Two ball bushings share one 28 mm bore in a slide's carriage, and something must keep them apart and share grease between them.

Measured from the middle of the bore's length, their facing ends lie at ±3.2 mm. Those ends are open, and grease has to enter the ball space between 19 and 22 mm diameter. The 16 mm shaft runs through. Grease arrives through the bore's wall at the middle, from an opening 2.5 mm wide on one side only. Nobody will line the part up when it is dropped in.

The only load is the bushings' drag along the shaft. Each slide has two such bores: 2,400 parts a year.

Since the part may lie at any angle, a channel runs all round its outside: 2.5 mm wide and 1 mm deep, at mid-length, facing the grease opening. A 2 mm hole drilled right across lets the grease through the wall on both sides.

The bore is 22 mm, level with the outside of the ball space, so the ring does not cover the bushings' open ends. The outside is 27.8 mm, loose enough to drop into the 28 mm bore. The length is the 6.4 mm between the bushings.

Even under the channel 1.9 mm of wall is left, ample for drag alone. It is turned from 6061-T6 tube, which leaves little to bore out, and cross-drilled in a jig.

CAD program (CadQuery, mm):

```python
"""Bush spacer. z runs along the bore from one end of the ring; the middle of the bore's length is at z = 3.2."""

import cadquery as cq

BREAK = 0.3  # chamfer of small edges
BUSH_SPACER_D, BUSH_SPACER_BORE, BUSH_SPACER_L = 27.8, 22, 6.4
CHANNEL_D, CHANNEL_W, GREASE_HOLE = 25.8, 2.5, 2  # grease way in the spacer

spacer = (
    cq.Workplane("XY")
    .circle(BUSH_SPACER_D / 2)
    .circle(BUSH_SPACER_BORE / 2)
    .extrude(BUSH_SPACER_L)
    .edges("%CIRCLE")
    .chamfer(BREAK)
)

groove = (
    cq.Workplane("XY", origin=(0, 0, (BUSH_SPACER_L - CHANNEL_W) / 2))
    .circle(BUSH_SPACER_D)
    .circle(CHANNEL_D / 2)
    .extrude(CHANNEL_W)
)

grease_hole = (
    cq.Workplane("YZ", origin=(0, 0, BUSH_SPACER_L / 2))
    .circle(GREASE_HOLE / 2)
    .extrude(BUSH_SPACER_D, both=True)
)

result = spacer.cut(groove).cut(grease_hole)
```
